At the free end of a fraction collector's arm, a horizontal tube holds an optical drop counter. Its open end needs closing.

The tube is black plastic, 24 mm outside. Its end face is the datum. From there a recess of 20 mm diameter goes 4 mm in; behind it the bore is 16 mm. A circuit board, 15.8 mm wide and 1 mm thick, lies with one face on the tube's axis and sticks out 1 mm past the end face. Nothing may touch it, or it would press on a glass tube inside.

Room light must stay out, since the counter works with an infrared beam. Users take hold of this end when they set the arm, and splashes of buffer are wiped off. No tool should be needed to fit it, and it should not fall off when handled. Quantity: 600 a year.

Users grip this end, so it should be smooth: a half ball of 12 mm radius that continues the 24 mm tube. I turn it from black acetal bar, which keeps light out and stands buffer. A mould would not pay for one small cap at 600 a year.

A spigot 3.5 mm long enters the 4 mm recess, so the cap seats on the tube's face and not on the bottom. It is knurled to 20.08 mm, 0.08 over the recess, and is pressed in by hand. A 0.3 mm chamfer starts it.

The board's far corners lie 8.0 mm from the axis, so the hollow is 17 mm across and clears them by 0.5 mm. It runs 3 mm into the dome, 2 mm past the board's end. That leaves 1.5 mm of wall in the spigot and about 3 mm in the dome.

CAD program (build123d, mm):

```python
"""Head cap. Its knurled spigot is pressed into the body; its hollow stays clear of the drop board's end."""

from build123d import *

KNURL = 0.08
HEAD_D = 24
CAP_SPIGOT, CAP_SPIGOT_L, CAP_BORE, CAP_HOLLOW = 20, 3.5, 17, 3
DOWN = (Align.CENTER, Align.CENTER, Align.MAX)


def half_section(points):
    return Face(Wire.make_polygon([(r, 0, z) for r, z in points]))


def bore(d, z0, z1, lead=(0.4, 0.4)):
    """A bore with a lead-in chamfer at its lower and upper end."""
    r = d / 2
    low = [(r + lead[0], z0), (r, z0 + lead[0])] if lead[0] else [(r, z0)]
    high = [(r, z1 - lead[1]), (r + lead[1], z1)] if lead[1] else [(r, z1)]
    return Solid.revolve(half_section([(0, z0), *low, *high, (0, z1)]), 360, Axis.Z)


with BuildPart() as cap:
    with BuildSketch(Plane.XZ):
        Circle(HEAD_D / 2)
        Rectangle(HEAD_D, HEAD_D, align=(Align.MIN, Align.MIN), mode=Mode.INTERSECT)
    revolve(axis=Axis.Z)
    Cylinder((CAP_SPIGOT + KNURL) / 2, CAP_SPIGOT_L, align=DOWN)
    chamfer(cap.edges().sort_by(Axis.Z)[0], 0.3)
    add(bore(CAP_BORE, -CAP_SPIGOT_L, CAP_HOLLOW, (0, 0)), mode=Mode.SUBTRACT)

result = cap.part
```
